This is the floor of a small motorised lift, bolted flat onto a carriage with four M4 threads at x = ±48, y = ±37.5 mm from the lift's centre. It carries two ball-guide rails, 7 mm wide and 110 mm long, at y = ±24, with M2 screws every 15 mm; they must be parallel, and their 17 mm wide blocks hang 1.5 mm above the rail seats. Three uprights are fastened from below with M3 screws: four at x = -59.5 (y = -22, -14, -6 and 2), two at x = 12 (y = ±4) and two at x = 76.5 (y = ±18). A circuit board lies between the rails, held by two M2 screws from above at x = -40.75, y = 0 and x = -9.75, y = -6. Moving cheeks pass 5 mm above the carriage beyond y = ±41.5. The surrounding cover leaves x = ±71.5 free inside, and a 46 mm wide opening at the +x end. The lift raises 50 N, and the load that its table must carry is 100 N downward; yearly need 300.

Parallel rails matter more here than strength, so the rail seats and shoulders are milled together, from 7075 plate, and the part is anodised.

The floor is 4 mm thick, which leaves 1 mm under the moving cheeks. That is enough for M2 threads under the rails and for countersunk M3 heads, which must not stand proud of the face on the carriage.

Each rail lies with its outer edge against a shoulder at y = ±27.5. The shoulders are 3 mm wide and only 1 mm high, because the guide blocks pass 1.5 mm above the seats. The cutter clears the lanes beside them right through to the ends.

The plate measures 128 x 88 mm. A tongue 44 mm wide runs out to x = 80.5 through the cover's opening and carries the last upright. Its inner corners are rounded to 6.5 mm for the cutter.

The part in build123d (millimetres):

```python
"""Lift base."""

from itertools import product as grid
from typing import NamedTuple
from build123d import *

UP = (0, 0, 1)
DOWN = (0, 0, -1)
BELOW = (Align.CENTER, Align.CENTER, Align.MAX)
CUT = Mode.SUBTRACT
PITCH = {2: 0.4, 2.5: 0.45, 3: 0.5, 4: 0.7, 5: 0.8, 6: 1}
CLEAR = {2: 2.4, 2.5: 2.9, 3: 3.4, 4: 4.5, 6: 6.6}
HEAD_ROOM = {2: 4.2, 3: 6, 4: 8, 6: 11}
SINK = {2.5: 4.8, 3: 6.7}


class Holes(NamedTuple):
    """A pattern of like holes: their mouths, and the way these face."""
    name: str
    points: list
    out: tuple
    d: float
    depth: float
    tapped: bool = False
    through: bool = False
    counterbore: tuple = ()
    countersink: float = 0
    reamed: bool = False

    def places(self, rise=0):
        return [Plane(Vector(p) + Vector(self.out) * rise, z_dir=self.out).location for p in self.points]

    def seats(self):
        return self.places(-self.counterbore[1] if self.counterbore else 0)


def pm(*sizes):
    return sorted({s * size for size in sizes for s in (-1, 1)})


def row(count, pitch):
    return [(i - (count - 1) / 2) * pitch for i in range(count)]


def at(*axes):
    return list(grid(*[a if isinstance(a, list) else [a] for a in axes]))


def threads(name, points, out, m, depth, through=False):
    return Holes(name, points, out, m, depth, True, through)


def screw_holes(name, points, out, m, depth, sunk=0, countersunk=False):
    return Holes(name, points, out, CLEAR[m], depth, False, True, (HEAD_ROOM[m], sunk) if sunk else (), SINK[m] if countersunk else 0)


DSUB_FLANGE = 1
TABLE_L = 163
END_WALL = 10
CAVITY_R = 6.5
CAVITY_X = TABLE_L / 2 - END_WALL
WEDGE_RANGE = (-20, 10)
BALL_RAIL = (110, 7, 4.8)
BALL_RAIL_XS = row(7, 15)
BLOCK_H = 8
SOLE_T, SOLE_X, SOLE_Y, UPRIGHT_T = 4, 64, 44, 8
LEVEL_Y = 24
SHOULDER = 1
SHOULDER_W = 3
SHOULDER_Y = LEVEL_Y + BALL_RAIL[1] / 2
SOLE_LANES = [pm(SHOULDER_Y), *[(s * (SHOULDER_Y + SHOULDER_W), s * (SOLE_Y + 1)) for s in (-1, 1)]]
UPRIGHT_Y = -10
POST_X = -CAVITY_X + BLOCK_H + UPRIGHT_T / 2
WEB_X = (POST_X + UPRIGHT_T / 2 - WEDGE_RANGE[0], -20)
MOTOR_BAY_Y = 13.5
NUT = (8, 17, 10)
PRELOAD_NUT, SPRING_SEAT = (6, 2 * MOTOR_BAY_Y - 0.3, NUT[2]), (7.2, 1.5)
SPRING_L = 7
SPRING_X = WEB_X[1] + NUT[0] - SPRING_SEAT[1]
PRELOAD_NUT_X = SPRING_X + SPRING_L - SPRING_SEAT[1] + PRELOAD_NUT[0]
BRACKET_X = PRELOAD_NUT_X + WEDGE_RANGE[1] + UPRIGHT_T / 2
PANEL_W = 44
PANEL_X = TABLE_L / 2 - DSUB_FLANGE - UPRIGHT_T / 2
FLAG = (30.5, 28, 0.5)
FLAG_X = WEB_X[0] + 0.5
LIFT_BOARD_X = FLAG_X + (FLAG[0] + sum(WEDGE_RANGE)) / 2
BOLT_X, BOLT_Y = 48, 37.5
LIFT_BOLTS = at(pm(BOLT_X), pm(BOLT_Y))
LIFT_BOARD_HOLES = [(-16, 0), (15, -6)]
POST_FEET, BRACKET_FEET, PANEL_FEET = [threads("foot", at(0, ys, 0), DOWN, 3, 5) for ys in (row(4, 8), pm(4), pm(18))]
POST_AT, BRACKET_AT, PANEL_AT = (POST_X, UPRIGHT_Y, SOLE_T), (BRACKET_X, 0, SOLE_T), (PANEL_X, 0, SOLE_T)
UPRIGHTS = [(POST_AT, POST_FEET), (PANEL_AT, PANEL_FEET), (BRACKET_AT, BRACKET_FEET)]
FOOT_SCREWS = screw_holes("uprights", [(x, y + p[1], 0) for (x, y, _), feet in UPRIGHTS for p in feet.points], DOWN, 3, SOLE_T, countersunk=True)
SOLE_BOLTS = screw_holes("lift bolts", [(x, y, SOLE_T) for x, y in LIFT_BOLTS], UP, 4, SOLE_T)
LEVEL_SCREWS = threads("level rails", at(BALL_RAIL_XS, pm(LEVEL_Y), SOLE_T), UP, 2, SOLE_T, True)
LIFT_BOARD_SCREWS = threads("lift board", [(LIFT_BOARD_X + x, y, SOLE_T) for x, y in LIFT_BOARD_HOLES], UP, 2, SOLE_T, True)
SOLE_HOLES = [FOOT_SCREWS, SOLE_BOLTS, LEVEL_SCREWS, LIFT_BOARD_SCREWS]


def span(u0, u1, v0, v1, r=0, mode=Mode.ADD):
    """A rectangle of the open sketch, given by its edges."""
    with Locations(((u0 + u1) / 2, (v0 + v1) / 2)):
        return RectangleRounded(abs(u1 - u0), abs(v1 - v0), r, mode=mode) if r else Rectangle(abs(u1 - u0), abs(v1 - v0), mode=mode)


def drill(*patterns):
    """Cuts hole patterns in the open part; a blind thread is drilled two pitches deeper."""
    for holes in patterns:
        with Locations(*holes.places()):
            Cylinder(holes.d / 2, holes.depth, align=BELOW, mode=CUT)
            if holes.tapped and not holes.through:
                Cylinder((holes.d - PITCH[holes.d]) / 2, holes.depth + 2 * PITCH[holes.d], align=BELOW, mode=CUT)
            if holes.counterbore:
                Cylinder(holes.counterbore[0] / 2, holes.counterbore[1], align=BELOW, mode=CUT)
            if holes.countersink:
                Cone(holes.d / 2, holes.countersink / 2, (holes.countersink - holes.d) / 2, align=BELOW, mode=CUT)


with BuildPart() as sole:
    with BuildSketch() as outline:
        RectangleRounded(2 * SOLE_X, 2 * SOLE_Y, 5)
        span(0, PANEL_X + UPRIGHT_T / 2, *pm(PANEL_W / 2))
        fillet(outline.vertices().sort_by_distance((SOLE_X, 0, 0))[:2], CAVITY_R)
    extrude(amount=SOLE_T + SHOULDER)
    with BuildSketch(Plane.XY.offset(SOLE_T)):
        for sides in SOLE_LANES:
            span(*pm(TABLE_L / 2), *sides)
    extrude(amount=SHOULDER, mode=CUT)
    drill(*SOLE_HOLES)

result = sole.part
```
